- Gives a leaf-spring prosthetic foot the shape of a foot, so that a shoe fits and stays on.
- Datum: the rear end of the heel leaf, at its underside; x forward, z up.
- Heel leaf: 46 mm wide, 5 mm thick, rounded at the end.
- Toe leaf: tip at x 228, z -4.3, 28 mm wide and 3.5 mm thick.
- A screw plate under the leaves reaches z -9.6 at x 162.
- Shoe, size 42, with a 1 mm sock: room 261 mm long and 94 mm wide, heel 10 mm higher than the ball.
- Both leaves bend at every step and must stay free between their ends. Up to 1,335 N passes through the heel.
- Clinics change it without tools.
- Sweat and damp.
- 1,500 a year.

The cover must follow two bending leaves without stiffening them, so it is a soft silicone shell with a 2 mm wall that touches them only at heel and toe.

Outside it is 259 mm long and 92 mm wide, which leaves the sock its millimetre. The sole under the ball lies 10 mm lower than under the heel, to suit the shoe. There it clears the screw plate by 1 mm. Under the heel leaf the silicone is 2.6 mm thick, so the wearer's weight goes almost straight into the shoe.

The toe leaf slides into a closed slot. The heel leaf then snaps into a pocket its own shape, under a lip 6 mm wide and 4 mm thick. The lip's slanted edge guides the leaf in. No tool or glue is needed.

Slot and lip are undercuts, but silicone stretches off the mould's core. The top is open, so the leaves can go in.

CAD program (CadQuery, mm):

```python
"""Foot cover. The datum, the heel leaf's rear end at its underside, lies at x = -66, z = -148.9."""

import math
import cadquery as cq

KEEL_PLAN = [(110, 30), (145, 27), (162, 14)]
SPLICE_TO, SPLICE_Z, SPLICE_T, LEAF_T, TOE_T = 108, -146.5, 7.5, 5, 3.5  # both leaves are 7.5 thick at their splice
HEEL_X = -66
HEEL_Z = -148.9
HEEL_W = 46
TOE = [(140, -155.8), (162, -153.2)]
HEEL_POCKET, TOE_POCKET, LIP_W, LIP_T = -44, 140, 6, 4  # the cover's hold on the leaves
LAST_ROWS = [(-80, 4, -141, -116, -135, 2.5, 2.5), (-78.5, 13, -147, -78, -135, 3, 2.6), (-74, 22, -150, -50, -135, 3.5, 2.8), (-64, 31, -151.5, -30, -135, 4.5, 3),
             (-47, 37, -151.5, -22, -135, 6, 3), (-25, 39, -151.5, -27, -136, 6, 2.9), (0, 39, -153, -54, -138, 6, 2.6), (22, 40, -155, -78, -140, 6, 2.3),
             (48, 42, -159, -94, -144, 6, 2.1), (76, 45, -161.5, -111, -148, 6, 2.1), (100, 46, -161.5, -124, -149, 6, 2.2), (125, 44, -160.5, -129, -148, 6, 2.5),
             (148, 37, -157.5, -131, -147, 5, 2.6), (164, 27, -155, -135, -146, 4, 2.6), (173, 17, -152, -138, -145, 3, 2.5), (177, 6, -149, -141, -145, 2.5, 2.5)]
LAST_LEAN = 0.16
COVER_WALL = 2
COVER_TOP = -80


def section(x, half, z0, z1, mid, n_low, n_high, lean):
    """The outline across X: widest at mid; a fullness of 2 is an ellipse, 6 nearly a square."""
    edges = []
    for high, power in ((z1 - mid, n_high), (z0 - mid, n_low)):
        turns = [k * math.pi / 400 for k in range(401)]
        rise = [high * math.sin(t) ** (2 / power) if 0 < k < 400 else 0 for k, t in enumerate(turns)]
        fine = [(x + lean * r, half * math.copysign(abs(math.cos(t)) ** (2 / power), math.cos(t)), mid + r) for t, r in zip(turns, rise)]
        run = [0]
        for a, b in zip(fine, fine[1:]):
            run.append(run[-1] + math.dist(a, b))
        points = [fine[0]]
        for k in range(1, 14):
            s = run[-1] * k / 14
            i = sum(r <= s for r in run) - 1
            points.append([a + (b - a) * (s - run[i]) / (run[i + 1] - run[i]) for a, b in zip(fine[i], fine[i + 1])])
        points.append(fine[-1])
        ways = [cq.Vector(lean, 0, 1).normalized() * math.copysign(run[-1] / 14, way * high) for way in (1, -1)]
        edges.append(cq.Edge.makeSpline([cq.Vector(*p) for p in points], tangents=ways, parameters=list(range(15)), scale=False))
    return cq.Wire.assembleEdges(edges)


def even(rows, count):
    """Rows at even steps, on curves that pass through the given ones and never overshoot them."""
    steps = [math.hypot(b[0] - a[0], max(abs(v - u) for u, v in zip(a[1:4], b[1:4]))) for a, b in zip(rows, rows[1:])]
    rates = [[(v - u) / h for u, v in zip(a, b)] for a, b, h in zip(rows, rows[1:], steps)]
    slopes = [rates[0], *([2 * p * q / (p + q) if p * q > 0 else 0 for p, q in zip(a, b)] for a, b in zip(rates, rates[1:])), rates[-1]]
    out = []
    for i in range(count):
        s, k = i * sum(steps) / (count - 1), 0
        while k < len(steps) - 1 and s > steps[k]:
            s, k = s - steps[k], k + 1
        t, h = s / steps[k], steps[k]
        out.append([(1 + 2 * t) * (1 - t) ** 2 * a + t * (1 - t) ** 2 * h * p + t * t * (3 - 2 * t) * b + t * t * (t - 1) * h * q
                    for a, b, p, q in zip(rows[k], rows[k + 1], slopes[k], slopes[k + 1])])
    return out


def grown(rows, by):
    """The rows of a body whose skin lies that much further out."""
    out = []
    for k, row in enumerate(rows):
        a, b = rows[max(k - 1, 0)], rows[min(k + 1, len(rows) - 1)]
        wide, low, high = (max(min((b[i] - a[i]) / (b[0] - a[0]), 8), -8) for i in (1, 2, 3))
        shift = -by * wide / math.hypot(1, wide)
        out.append((row[0] + shift, row[1] + by / math.hypot(1, wide), row[2] - by * math.hypot(1, low) + low * shift, row[3] + by * math.hypot(1, high) + high * shift, *row[4:]))
    return out


def last(by=0):
    """The foot's outer form; sock and shoe lie further out."""
    rows = even(grown(LAST_ROWS, by), 28)
    return cq.Workplane(obj=cq.Solid.makeLoft([section(*row, LAST_LEAN) for row in rows]))


def make_toe_leaf():
    """The keel's lower end, from the splice forward."""
    start = SPLICE_TO + 2
    ways = [(1, 0), (1, 0.2)]
    plan = KEEL_PLAN + [(x, -y) for x, y in KEEL_PLAN[::-1]]
    return (
        cq.Workplane("XZ")
        .moveTo(start, SPLICE_Z)
        .lineTo(start, SPLICE_Z + SPLICE_T)
        .spline([(x, z + TOE_T) for x, z in TOE], tangents=ways, includeCurrent=True)
        .lineTo(*TOE[-1])
        .moveTo(start, SPLICE_Z)
        .spline(TOE, tangents=ways, includeCurrent=True)
        .wire()
        .extrude(40, both=True)
        .intersect(cq.Workplane("XY").polyline(plan).close().extrude(-170))
    )


def make_heel_leaf():
    half = KEEL_PLAN[0][1] - 1
    return (
        cq.Workplane("XY", origin=(0, 0, HEEL_Z))
        .polyline([(HEEL_X, HEEL_W / 2), (HEEL_X, -HEEL_W / 2), (SPLICE_TO, -half), (SPLICE_TO, half)])
        .close()
        .extrude(LEAF_T)
        .edges("|Z and <X")
        .fillet(HEEL_W / 2 - 3)
    )


def foot_room():
    """The cover's inside: a slot takes the keel's toe, and the heel leaf snaps into a pocket under a lip."""
    heel_leaf = make_heel_leaf()
    outline = heel_leaf.faces(">Z").wires().val()
    # the lip's opening widens upward at 30 degrees
    lower = outline.offset2D(-LIP_W)[0]
    upper = outline.offset2D(-LIP_W + LIP_T * math.tan(math.radians(30)))[0].moved(cq.Location((0, 0, LIP_T)))
    opening = cq.Solid.makeLoft([lower, upper], True)
    heel_hold = (
        cq.Workplane("XY", origin=(HEEL_POCKET - 25, 0, HEEL_Z + LEAF_T + LIP_T - 15))
        .box(50, 100, 30)
        .cut(opening)
        .cut(heel_leaf)
    )
    toe_hold = (
        cq.Workplane("XY", origin=(TOE_POCKET + 25, 0, TOE[-1][1] + LEAF_T + LIP_T - 1 - 15))
        .box(50, 100, 30)
        .cut(make_toe_leaf())
    )
    return last(-COVER_WALL).cut(heel_hold).cut(toe_hold)


above = cq.Workplane("XY", origin=(0, 0, COVER_TOP)).box(400, 200, 100, centered=(True, True, False))
cover = last().cut(foot_room()).cut(above)

result = cover
```
